Three of these gears run between the sun and the fixed ring of a compact joint actuator and carry all its torque.

Requirements:
- Sun: 15 teeth, module 0.5, 20°, profile shift +0.3, 15 mm from this gear's axis.
- Ring: 105 teeth, shift −0.3, 5.5 mm wide, centred on this gear. It is slid on endways after the planets are in place.
- Play of 0.05 mm in each mesh; the mating gears are already thinned by 0.025 mm.
- Bearing: needle cage 4 × 7 × 7 mm on a 4 mm pin, running directly in this gear.
- Room along the pin: 7.1 mm between two shims 8 mm across.
- Peak load: 257 N at each mesh, so 513 N on the needles.
- Speed: up to 677 rpm about the pin, in grease.
- Low mass, since the gears travel with the output.
- 3,000 a year.

The centre distance fixes the teeth: 2 × 15 / 0.5 − 15 = 45. Shift −0.3 balances the sun's +0.3. I take 0.025 mm off each tooth to complete the play.

At 257 N on a 5 mm face, contact stress against the small sun is an estimated 1,430 MPa. That calls for a hard surface on a tough core: 16MnCr5, turned, hobbed and case-hardened. The bore is then ground to 7.01 mm, because the needles run straight on it.

The hub is 6.9 mm long and leaves 0.2 mm of end play. It is 9.6 mm across, well under the tooth roots, so the hob runs out freely on both sides.

The tooth ends are bevelled by 0.4 mm to let the ring slide on.

Eight 4 mm holes take out 8 × 12.57 × 5 = 503 mm³, or 3.9 g. They leave 1.4 mm of rim under the teeth and 1.6 mm round the bore.

CAD program (CadQuery, mm):

```python
"""Planet. Its ground bore is the needles' outer race."""

import math
import cadquery as cq

edge = 0.2
g6 = 0.01  # play of the needles between pin and planet
module, pressure_angle, shift = 0.5, 20, 0.3
backlash = 0.025  # taken off each gear; with the needles' play, 14 arcmin at the output
tooth_bevel = 0.4  # on the ends of the planets' and the ring's teeth
planet_teeth = 45
planet_face, planet_hub_d, planet_hub = 5, 9.6, 6.9
planet_holes, planet_hole_d, planet_hole_circle = 8, 4, 14.2  # lightening holes
cage = (4, 7, 7)  # needle cage K4x7x7: bore, outside, length
planet_bore = cage[1] + g6


def polar(r, angle):
    return r * math.cos(math.radians(angle)), r * math.sin(math.radians(angle))


def tip_d(teeth, x=0):
    return module * (teeth + 2 + 2 * x)


def half_tooth(teeth, x, thinner, r):
    """Half the angle that an involute tooth with profile shift x takes up at radius r."""
    alpha = math.radians(pressure_angle)
    here = math.acos(min(1, module * teeth / 2 * math.cos(alpha) / r))
    at_pitch = (math.pi / 2 + 2 * x * math.tan(alpha) - thinner / module) / teeth
    return math.degrees(at_pitch + math.tan(alpha) - alpha - math.tan(here) + here)


def gear_outline(teeth, x=0, play=backlash):
    """Involute teeth with round roots, the first on +x."""
    r_pitch, r_tip = module * teeth / 2, tip_d(teeth, x) / 2
    bottom = r_tip - 2.25 * module
    start = max(bottom + 0.4 * module, r_pitch * math.cos(math.radians(pressure_angle)))
    flank = [(r, half_tooth(teeth, x, play, r)) for r in (start + (r_tip - start) * f for f in (0, 0.15, 0.5, 1))]
    step = 360 / teeth
    outline = cq.Workplane("XY").moveTo(*polar(start, -flank[0][1]))
    for k in range(teeth):
        middle = k * step
        rising = [polar(r, middle - a) for r, a in flank]
        falling = [polar(r, middle + a) for r, a in reversed(flank)]
        outline = (
            outline.spline(rising[1:], includeCurrent=True)
            .threePointArc(polar(r_tip, middle), falling[0])
            .spline(falling[1:], includeCurrent=True)
            .threePointArc(polar(bottom, middle + step / 2), polar(start, middle + step - flank[0][1]))
        )
    return outline.close()


planet_step = (planet_hub - planet_face) / 2

teeth, tip = gear_outline(planet_teeth, -shift), tip_d(planet_teeth, -shift)
bore_r, hub_r, blank_r = planet_bore / 2, planet_hub_d / 2, tip / 2 + edge
bevel = tooth_bevel + edge
blank = (
    cq.Workplane("XZ")
    .polyline([
        (bore_r + edge, 0),
        (hub_r, 0),
        (hub_r, planet_step),
        (blank_r - bevel, planet_step),
        (blank_r, planet_step + bevel),
        (blank_r, planet_hub - planet_step - bevel),
        (blank_r - bevel, planet_hub - planet_step),
        (hub_r, planet_hub - planet_step),
        (hub_r, planet_hub),
        (bore_r + edge, planet_hub),
        (bore_r, planet_hub - edge),
        (bore_r, edge),
    ])
    .close()
    .revolve(360, (0, 0), (0, 1))
)
holes = (
    cq.Workplane("XY")
    .polarArray(planet_hole_circle / 2, 0, 360, planet_holes)
    .circle(planet_hole_d / 2)
    .extrude(planet_hub)
)
planet = blank.intersect(teeth.extrude(planet_hub)).cut(holes)

result = planet
```
